Both ends of a motor's wound core need a cover that insulates the iron and holds the coils. Datum: the core's end face and the shaft's axis.

- Core: bore 39 mm, twelve teeth, the first at 15°, 5.6 mm wide from 20.9 to 34.5 mm out. The slots open 2.8 mm wide to the bore, and their corners are rounded to 0.55 mm. But for that opening, the first 3.15 mm of each slot is 1.05 mm wider all round, with corners of 1.6 mm. The cover fills that step flush. Locating holes of 2.2 mm lie at radius 36.3 mm, 75° and 105°.
- Coils: from 21.9 to 34.2 mm along each tooth, stacked 1.6 mm high at the inner end and 4.9 mm at the outer. Two tails of 0.71 mm wire, 0.79 mm over the enamel, stand upright, at 21.65 and 34.45 mm.
- A 1.6 mm circuit board rests 6.8 mm off the core at one end, and must fit one way only, before the tails enter it.
- Housing bore: 79 mm.

325 V, 140 °C. One design serves both ends: 8,000 a year.

Twelve sets of walls and grooves at 8,000 a year call for moulding. Glass-filled PBT insulates and keeps its shape when warm. The mould parts on the face that lies on the core.

A 1 mm plate covers the iron. From it, skirts 1 mm thick reach 3 mm into every slot and fill the step in the teeth. Two 2 mm pegs locate it.

On each tooth a lip stands 2.8 mm above the plate for the 1.6 mm of wire there, and an outer wall 5.8 mm for the 4.9 mm stack. The edges under the coil are rounded to 0.8 mm, so the wire bends gently. A groove in each lip and wall keeps a tail upright. It is 0.85 mm wide at its foot: at the bare wire's 0.71 mm it would be 0.08 mm narrower than the enamelled wire, which would jam or lose enamel.

The walls end 6.8 mm off the core and carry the board. Three 1.5 mm pegs on them, unevenly spaced, guide it before the tails do. Lips and walls have 1° of draft. The skirts would drag in the mould with none: each face has 0.5°, which takes only 0.03 mm off it at the tip, so that they still fill the step.

The model, in CadQuery:

```python
"""End insulator."""

import math
import cadquery as cq

DRAFT = 1
CORE_DRAFT = 3
FINE_DRAFT = 0.5  # on the tails' grooves and the skirts
SLOTS = 12
STATOR_BORE_R = 19.5
TOOTH_HALF, TOOTH_TIP, TOOTH_ROOT, SLOT_OPENING = 2.8, 20.9, 34.5, 2.8
HALF_SLOT = 180 / SLOTS
TOOTH_ANGLES = [HALF_SLOT * (2 * k + 1) for k in range(SLOTS)]
SKIRT = 1
SKIRT_LONG = 3
PEG_R, PEG_D, PEG_LONG, PEG_ANGLES = 36.3, 2, 2.5, (75, 105)
LINER = 0.25
LINER_BEND = 0.3
PLATE, PLATE_R, SADDLE_R, LIP_HIGH, LIP_INNER, LIP_HALF, WALL_HIGH, WALL_THICK, WALL_HALF = 1, 37.5, 0.8, 3.8, 19.8, 3.8, 6.8, 2, 6
WIRE_D = 0.71
TAIL_GROOVE = 0.85  # at its foot; the wire is 0.79 over the enamel
COIL_SPAN = (21.9, 34.2)
TAIL_R = (COIL_SPAN[0] - 0.25, COIL_SPAN[1] + 0.25)
BOARD_PEG_AT, BOARD_PEG_D, BOARD_PEG_LONG, BOARD_PEG_TEETH = (35.5, 5), 1.5, 3.2, (0, 5, 8)


def polar(radius, angle):
    return radius * math.cos(math.radians(angle)), radius * math.sin(math.radians(angle))


def lean(depth, draft=CORE_DRAFT):
    """How far a drafted wall moves in over its depth."""
    return abs(depth) * math.tan(math.radians(draft))


def rotated(xy, angle):
    c, s = polar(1, angle)
    return xy[0] * c - xy[1] * s, xy[0] * s + xy[1] * c


def block(x0, x1, half, top):
    """A drafted block that stands on the plate, across a tooth that points along x."""
    return (
        cq.Workplane("XY", origin=((x0 + x1) / 2, 0, PLATE))
        .rect(x1 - x0, 2 * half)
        .extrude(top - PLATE, taper=DRAFT)
    )


def pegs(points, diameter, start, end):
    """Round pegs between two heights, narrower toward the end."""
    long = abs(end - start)
    way = cq.Vector(0, 0, math.copysign(1, end - start))
    peg = cq.Solid.makeCone(diameter / 2, diameter / 2 - lean(long), long, cq.Vector(0, 0, start), way)
    return cq.Workplane("XY").pushPoints(points).eachpoint(lambda loc: peg.moved(loc))


def around(shape, start_angle=0):
    """The shape once for every slot."""
    return cq.Workplane("XY").polarArray(0, start_angle, 360, SLOTS).eachpoint(lambda loc: shape.moved(loc))


SLOT_SLOPE, SLOT_COS = math.tan(math.radians(HALF_SLOT)), math.cos(math.radians(HALF_SLOT))
PEGS = [polar(PEG_R, a) for a in PEG_ANGLES]


def beside_tooth(along, aside):
    """A point given along and across a tooth, in the frame of the slot next to it (x along the slot's middle)."""
    c, s = polar(1, HALF_SLOT)
    return along * c + aside * s, along * s - aside * c


def slot_line(inset, mouth):
    """The corners of a line that runs round the slot's wall, so far in from it, from the back of one tooth tip to the other."""
    tip, flank, root = TOOTH_TIP + inset, TOOTH_HALF + inset, TOOTH_ROOT - inset
    side = [beside_tooth(tip, mouth), beside_tooth(tip, flank), beside_tooth(root, flank)]
    return [*((x, -y) for x, y in side), (root / SLOT_COS, 0), *side[::-1]]


def slot(wider=0, opening=SLOT_OPENING, z=0):
    """The slot's outline at a height, rounded everywhere but at its opening."""
    wall = slot_line(-wider, (TOOTH_TIP - wider) * SLOT_SLOPE - opening / 2 / SLOT_COS)
    points = [(STATOR_BORE_R - 1, -opening / 2), *wall, (STATOR_BORE_R - 1, opening / 2)]
    window = cq.Face.makeFromWires(cq.Wire.makePolygon([cq.Vector(x, y, 0) for x, y in points], close=True))
    corners = [v for v in window.Vertices() if abs(abs(v.Center().y) - opening / 2) > 0.01]
    window = window.fillet2D(LINER + LINER_BEND + wider, corners)
    return window.outerWire().moved(cq.Location(cq.Vector(0, 0, z)))


COIL_IN = TOOTH_HALF + LINER
BOARD_PEGS = [rotated(BOARD_PEG_AT, TOOTH_ANGLES[k]) for k in BOARD_PEG_TEETH]


def make_skirt():
    """The skirt of one slot, thinner toward its end."""
    thinner = lean(SKIRT_LONG, FINE_DRAFT)
    outside = cq.Solid.makeLoft(
        [slot(SKIRT, SLOT_OPENING / 2), slot(SKIRT - thinner, SLOT_OPENING / 2, -SKIRT_LONG)], True
    )
    inside = cq.Solid.makeLoft([slot(), slot(thinner, SLOT_OPENING + 2 * thinner, -SKIRT_LONG)], True)
    return outside.cut(inside)


def make_end_insulator():
    """Covers the core's end, and reaches into every slot with a skirt. On each tooth a lip and a wall keep the turns on it,
    each with a groove that holds one tail upright. Three pegs, unevenly spaced, take the winding board before the tails enter it."""
    window = cq.Solid.extrudeLinear(slot(), [], cq.Vector(0, 0, PLATE))
    plate = cq.Workplane("XY").circle(PLATE_R).circle(LIP_INNER).extrude(PLATE).cut(around(window))

    bend = polar(SADDLE_R, 45)
    saddle_edges = (
        cq.Workplane("YZ", origin=(COIL_SPAN[0], 0, 0))
        .moveTo(TOOTH_HALF - SADDLE_R, PLATE)
        .threePointArc(
            (TOOTH_HALF - SADDLE_R + bend[0], PLATE - SADDLE_R + bend[1]),
            (TOOTH_HALF, PLATE - SADDLE_R),
        )
        .lineTo(COIL_IN, PLATE - SADDLE_R)
        .lineTo(COIL_IN, PLATE)
        .close()
        .extrude(COIL_SPAN[1] - COIL_SPAN[0])
        .mirror("XZ", union=True)
    )

    lip = block(LIP_INNER + 0.05, TOOTH_TIP - 0.05, LIP_HALF, LIP_HIGH).union(
        block(LIP_INNER + 0.05, COIL_SPAN[0], TOOTH_HALF - 0.1, LIP_HIGH)
    )
    wall = block(TOOTH_ROOT + 0.05, TOOTH_ROOT + WALL_THICK, WALL_HALF, WALL_HIGH).union(
        block(COIL_SPAN[1], TOOTH_ROOT + 1, TOOTH_HALF - 0.4, WALL_HIGH)
    )
    tooth = lip.union(wall)
    groove_top = TAIL_GROOVE + 2 * lean(WALL_HIGH - PLATE, FINE_DRAFT)
    for tail, way in zip(TAIL_R, (1, -1)):
        groove = (
            cq.Workplane("XY", origin=(tail + way * WIRE_D / 2, 0, PLATE))
            .slot2D(WIRE_D + TAIL_GROOVE, TAIL_GROOVE)
            .workplane(offset=WALL_HIGH - PLATE)
            .slot2D(WIRE_D + groove_top, groove_top)
            .loft(ruled=True)
        )
        tooth = tooth.cut(groove)

    return (
        plate.union(around(make_skirt()))
        .cut(around(saddle_edges.val(), HALF_SLOT))
        .union(around(tooth.val(), HALF_SLOT))
        .union(pegs(PEGS, PEG_D, 0, -PEG_LONG))
        .union(pegs(BOARD_PEGS, BOARD_PEG_D, WALL_HIGH, WALL_HIGH + BOARD_PEG_LONG))
    )


result = make_end_insulator()
```
